When a customer fits no inductive switch, its hole leads dust straight into the gripper's jaw guide. We ship each hole closed with a removable dummy, and that is your part.

It goes in from below. First comes a pinch clamp with an 8 mm bore, 15 long. Then an 8.2 mm hole goes on for 14.5 mm to a step, where it narrows to 7 mm. A steel cam passes 0.8 mm above that step, so nothing may go through it. The clamp has two screws: one fixes it to the gripper's body, and the other pinches the bore and does the holding. There is no pressure behind the dummy beyond a little purge air. It should come out by hand once the clamp is slack, and it must be impossible to push it in too far.

The clamp was made to grip an 8 mm switch, so the dummy copies that diameter: 7.96 mm, which slides in by hand and needs little pinch to hold. In the 8.2 mm hole above, it leaves 0.12 mm all round, a long narrow gap that keeps dust back.

A head 10 mm across and 1.5 thick stops against the clamp's underside and gives the fingers something to pull. The shank is 29 mm long against 29.5 mm to the step, so the head always seats first and the end stays clear of the cam.

It carries no load, so it is turned from 6061-T6 bar in one chucking. A 0.4 mm chamfer on the tip helps it from the clamp into the hole above.

CAD program (OpenSCAD, mm):

```openscad
// Sealing bolt.

$fn = 96;

LEAD = 0.4;  // lead-in chamfer on the shank's tip
SENSOR_D = 8;
SENSOR_PLAY = 0.04;
BOLT_L = 29;
BOLT_HEAD_D = 10;
BOLT_HEAD_H = 1.5;

module bolt() {
    shank_r = (SENSOR_D - SENSOR_PLAY) / 2;

    rotate_extrude()
        polygon([
            [0, -BOLT_HEAD_H],
            [BOLT_HEAD_D / 2, -BOLT_HEAD_H],
            [BOLT_HEAD_D / 2, 0],
            [shank_r, 0],
            [shank_r, BOLT_L - LEAD],
            [shank_r - LEAD, BOLT_L],
            [0, BOLT_L]
        ]);
}

bolt();
```
